- Wheel of a worm drive that tilts a small camera and holds it without power. One per head, 400 a year.
- Ratio 40:1. The worm is polished stainless, single start, right-handed, module 0.5, pitch Ø7, 20° pressure angle. Its axis is square to the wheel's, 13.5 mm away.
- Datum: the wheel's mid-plane, which the worm's axis lies in.
- The wheel is driven through friction and must slip on its shaft at 0.2 N m.
- Shaft: Ø8 in the bore, with a Ø16 collar whose face is at -1.25. A Ø16 washer presses from the other side with 50 N. Friction linings, 16 × 12 × 0.5, go between.
- The surrounding carrier leaves a Ø21.6 space.
- Greased teeth, dry linings.

With 40 teeth of module 0.5 the pitch diameter is 20 mm, which with the 7 mm worm gives the 13.5 mm centres. The tips reach Ø21, 0.3 mm clear of the carrier.

Brass C360 runs against the polished steel worm. The blank is turned, then hobbed with teeth leaning 4.1°, the worm's lead angle. They are straight across the face, not hollowed round the worm. The wheel's position along its shaft, which the linings set, is therefore not critical.

At slip the teeth carry 0.2/0.010 = 20 N on a 3 mm face, about 34 MPa at the root.

A recess of Ø16.4, 0.75 mm deep, on each side takes a lining and the edge of its pressing face. Its rim keeps grease out. The 1.5 mm web and two linings make up the 2.5 mm between collar and washer. The 8.05 mm bore lets the wheel slip.

The part in CadQuery (millimetres):

```python
"""Tilt wheel. Its teeth lean by the worm's lead angle, right-handed.

z = 0 is the face on the collar's side; the mid-plane, the brief's datum, is at z = 1.5.
"""

from math import acos, atan, cos, degrees, pi, radians, sin, tan
import cadquery as cq

LEAD_IN = 0.3
RECESS_D = 16.4
BORE_PLAY = 0.05
MODULE, PRESSURE_ANGLE, BACKLASH = 0.5, 20, 0.03
TILT_TEETH = 40
TILT_FACE = 3
TILT_WEB = (0.75, 2.25)
WORM_PITCH_D = 7
LEAD_ANGLE = degrees(atan(MODULE / WORM_PITCH_D))
TILT_KEY_D = 8


def polar(r, angle):
    return r * cos(radians(angle)), r * sin(radians(angle))


def half_section(*points):
    """A turned profile from (diameter, z) corners."""
    return cq.Workplane("XZ").polyline([(d / 2, z) for d, z in points]).close()


def gear_outline(teeth):
    """Involute teeth, the first on +X."""
    pitch_r = MODULE * teeth / 2
    base_r, root_r, tip_r = pitch_r * cos(radians(PRESSURE_ANGLE)), pitch_r - 1.25 * MODULE, pitch_r + MODULE
    involute = lambda r: tan(acos(base_r / r)) - acos(base_r / r)
    half = lambda r: degrees((pi * MODULE / 2 - BACKLASH) / (2 * pitch_r) + involute(pitch_r) - involute(max(r, base_r)))
    start_r, step = max(base_r, root_r), 360 / teeth
    outline = cq.Workplane("XY").moveTo(*polar(root_r, -half(root_r)))
    for angle in (k * step for k in range(teeth)):
        if start_r > root_r:
            outline = outline.lineTo(*polar(start_r, angle - half(start_r)))
        outline = (
            outline
            .threePointArc(polar(pitch_r, angle - half(pitch_r)), polar(tip_r, angle - half(tip_r)))
            .threePointArc(polar(tip_r, angle), polar(tip_r, angle + half(tip_r)))
            .threePointArc(polar(pitch_r, angle + half(pitch_r)), polar(start_r, angle + half(start_r)))
        )
        if start_r > root_r:
            outline = outline.lineTo(*polar(root_r, angle + half(root_r)))
        outline = outline.threePointArc(
            polar(root_r, angle + step / 2), polar(root_r, angle + step - half(root_r))
        )
    return outline.close().val()


def wheel_hollow(face, web, shaft):
    """A wheel's bore and the recess for each lining."""
    bore_d, mouth_d = shaft + BORE_PLAY, RECESS_D + 2 * LEAD_IN
    return half_section(
        (0, 0),
        (mouth_d, 0),
        (RECESS_D, LEAD_IN),
        (RECESS_D, web[0]),
        (bore_d, web[0]),
        (bore_d, web[1]),
        (RECESS_D, web[1]),
        (RECESS_D, face - LEAD_IN),
        (mouth_d, face),
        (0, face),
    ).revolve(360, (0, 0, 0), (0, 1, 0))


twist = degrees(TILT_FACE * tan(radians(LEAD_ANGLE)) / (MODULE * TILT_TEETH / 2))
teeth = gear_outline(TILT_TEETH)
blank = cq.Solid.makeLoft(
    [
        teeth.moved(cq.Location((0, 0, 0), (0, 0, 1), -twist / 2)),
        teeth.moved(cq.Location((0, 0, TILT_FACE), (0, 0, 1), twist / 2)),
    ],
    True,
)

result = cq.Workplane(obj=blank).cut(wheel_hollow(TILT_FACE, TILT_WEB, TILT_KEY_D))
```
